- Closes the corner between a trainer's leg housing and its column, over a joined pair of cable plugs. It comes off for service.
- Datum: the pedal axis and the machine's middle plane.
- Housing: a round nose of 150 mm radius about the pedal axis, 50.4 wide, with its side edges rounded by 7.
- Column: 50.8 mm square. Its axis passes 157 above the datum and leans 33° toward the patient.
- Two steel plates flank the corner, 50.8 apart inside.
- Plugs: 15 mm above the nose, 23° from upright toward the patient, and 14 from the middle plane to the patient's right.
- Fixing point: an M4 thread in a post 49 toward the patient and 121 up. It points 35° from upright toward the patient, with a spacer ending 21 mm from the post's axis.
- Hands touch it; wiped daily; flame-retardant. 800 a year.

The cap has to fit a round nose and a leaning column at once, with a screw well in its middle. That is a moulding, and it is small enough for a modest press.

The mould opens along the screw's axis, so the well needs no slide. The sides taper by about 1.4° along the same line. The well is 9 mm wide at its floor and 10.6 at its mouth, and sinks the screw's head about 35 mm out of sight. Its floor rests on the spacer, so tightening does not squeeze the cap against the housing.

Walls are 2.5 mm in flame-retardant ABS, and the side edges are rounded by 4 mm for hands and cloths. The cap is 48.6 mm wide and slips between the plates with 1.1 a side. It is cut to clear the nose by 0.3 mm and the column by 0.5. Its sides stand over the nose's rounded edges, where the gap grows to about 2 mm at their inner face and 4 at their outer, still too narrow for a finger. It stands about 40 mm out from the nose at its corner, which leaves room for the plugs beside the well.

CAD program (build123d, mm):

```python
"""Nose cap, in side view: X away from the patient, Y up from the floor, Z to the patient's right.

The pedal axis lies 325 above the origin.
"""

import math
from build123d import *

RIGHT, LEFT = 1, -1
SIDES = (RIGHT, LEFT)
LOW = (Align.CENTER, Align.CENTER, Align.MIN)
WALL = 2.5  # plastic covers
CLEAR = {3: 3.4, 4: 4.5, 5: 5.5, 6: 6.6, 8: 9}
LEG_AXIS = (0, 325)
COLUMN_FOOT, COLUMN_LEAN = (0, 482), 33
NOSE_R = 150
CAP_LINE = ((0, 410, 8), (0, 528, 8), (-92, 477, 13), (-108, 410, 8))
CAP_HALF, CAP_PULL, CAP_SPACER = 24.5, 125, 15
CHEEK_POSTS = ((-49, 446), (228, 284))
POST_D = 12
CAP_SEAT = POST_D / 2 + CAP_SPACER + WALL
SLEEVE = 50.8


def turned_to(x, y, angle=0):
    return Pos(x, y) * Rot(0, 0, angle)


def polar(r, angle, centre=(0, 0)):
    return (centre[0] + r * math.cos(math.radians(angle)), centre[1] + r * math.sin(math.radians(angle)))


def tangents(circles, grow=0, closed=True):
    """The straights of a line led round circles (x, y, r): r > 0 turns left, r < 0 right. grow shifts it to its right."""
    spans = []
    for a, b in zip(circles, [*circles[1:], circles[0]] if closed else circles[1:]):
        way = math.degrees(math.atan2(b[1] - a[1], b[0] - a[0]) - math.asin((b[2] - a[2]) / math.dist(a[:2], b[:2])))
        spans.append((Vector(polar(a[2] + grow, way - 90, a)), Vector(polar(b[2] + grow, way - 90, b))))
    return spans


def led_round(circles, grow=0, closed=True):
    spans, edges = tangents(circles, grow, closed), []
    for k, (start, end) in enumerate(spans):
        edges.append(Edge.make_line(start, end))
        onward = spans[(k + 1) % len(spans)][0]
        if (closed or k + 1 < len(spans)) and (onward - end).length > 1e-6:
            edges.append(Edge.make_tangent_arc(end, end - start, onward))
    return edges


def facing_up(edges):
    face = Face(Wire(edges))
    return face if face.normal_at().Z > 0 else -face


def outline(circles, grow=0):
    """A face of straights and tangent arcs."""
    return facing_up(led_round(circles, grow))


def half_section(outside, bore=None):
    """The face that a turned piece is revolved from, about Z."""
    bore = bore or [(0, outside[0][1]), (0, outside[-1][1])]
    return Face(Wire.make_polygon([(d / 2, 0, z) for d, z in [*outside, *bore[::-1]]]))


def cap_body(wall=0):
    """The nose cap's outside before it is fitted to housing and column, or with wall its inside."""
    pull = Plane(CHEEK_POSTS[0], x_dir=(0, 0, 1), z_dir=polar(1, CAP_PULL))
    with BuildPart(mode=Mode.PRIVATE) as body:
        extrude(outline(CAP_LINE, -wall), CAP_HALF + 5, both=True)
        for s in SIDES:
            split(bisect_by=Plane((*CHEEK_POSTS[0], s * (CAP_HALF - wall)), z_dir=Vector(0, 0, -s) - pull.z_dir * 0.025))
        fillet([e for f in body.faces() if abs(f.normal_at().Z) > 0.9 for e in f.edges()], 4 - wall)
        revolve(pull * half_section([(9 + 2 * wall, CAP_SEAT - wall), (11.5 + 2 * wall, 80)]), Axis(pull.origin, pull.z_dir), mode=Mode.SUBTRACT)  # screw well
    return body.part


def cap_seat():
    """The housing's nose and the column's front, which the cap is cut to."""
    with BuildPart(mode=Mode.PRIVATE) as seat:
        with BuildSketch():
            with Locations(LEG_AXIS):
                Circle(NOSE_R + 0.3)
            with Locations(turned_to(*COLUMN_FOOT, COLUMN_LEAN) * Pos(-SLEEVE / 2 - 0.5, 0)):
                Rectangle(NOSE_R, 2 * NOSE_R, align=(Align.MIN, Align.CENTER))
        extrude(amount=NOSE_R, both=True)
    return seat.part


with BuildPart() as cap:
    add(cap_body())
    add([cap_body(WALL), cap_seat()], mode=Mode.SUBTRACT)
    with Locations(Plane(CHEEK_POSTS[0], z_dir=polar(1, CAP_PULL))):
        Cylinder(CLEAR[4] / 2, CAP_SEAT + 1, align=LOW, mode=Mode.SUBTRACT)

result = cap.part
```
